A wheeled cart of welded 50 mm square tube carries a screw feeder, and it needs a floor. Take x from one end of the cart and y from its middle. Two lower rails run lengthwise with flat tops at one height, each covering y 325 to 375 on its side. Legs fill the corners, at x 0 to 50 and 970 to 1020. The feeder, full of screws, should be taken as 80 kg. It rests on four adjustable swivel feet with 48 mm pads, at x 190 and 565, y -265 and 215. A tray for spilled screws, 330 x 370 mm, stands at x 640 to 970, held down by two straps to the lower rails. The cart is rolled over workshop floors. We build 20 a year.

I lay one flat steel plate across the two rails and weld it to them, so it also braces the frame. S235 welds to the tube without trouble and is painted with it.

The plate is 900 x 700 mm, laser cut with 5 mm corners. Across, it covers half of each rail, which leaves 25 mm of tube top for the weld. Lengthwise it stops 10 mm short of the legs, so no corners need notching.

The span between rails is 650 mm. Two feet in line load it with 200 N each, about 20 N m. If a strip 200 mm wide carries that, 6 mm plate sees 17 MPa and sags about 1.2 mm, which the adjustable feet take out. At 3 mm it would sag eight times as much. There are no holes, since feet and tray simply stand on it.

A plain plate wouldn't hold the feeder: if the cart stops dead from 1 m/s, the feeder slides about 250 mm at a friction of 0.2, and its pads stand only 106 mm from the plate's end. So four rings of 60.3 x 4 mm steel tube, 10 mm high, are welded on round the places of the pads, with 2 mm of room all round. The feeder can't be slid into place over them, and is lifted in by hoist. A sudden stop could still tip it out of the rings, so I ask the cart's designer for a 25 mm ratchet strap over the feeder to the lower rails, tight whenever the cart is rolled.

CAD program (CadQuery, mm):

```python
"""Cart floor. The origin is the middle of its underside, which lies at x 510, y 0 of the cart."""

import cadquery as cq

TUBE = 50
TUBE_R = 5
CART_L = 1020
CART_W = 750
PLATE = 6  # thickness of the floor
FOOT_X = (190, 565)  # the feeder's feet, from the cart's end
FOOT_Y = (-265, 215)
RING_D = 60.3  # rings of steel tube, welded on, keep the feet's 48 mm pads in place
RING_WALL = 4
RING_H = 10

plate = (
    cq.Workplane("XY")
    .box(CART_L - 2 * TUBE - 20, CART_W - TUBE, PLATE, centered=(True, True, False))
    .edges("|Z")
    .fillet(TUBE_R)
)

feet = [(x - CART_L / 2, y) for x in FOOT_X for y in FOOT_Y]
rings = (
    cq.Workplane("XY", origin=(0, 0, PLATE))
    .pushPoints(feet)
    .circle(RING_D / 2)
    .pushPoints(feet)
    .circle(RING_D / 2 - RING_WALL)
    .extrude(RING_H)
)

result = plate.union(rings)
```
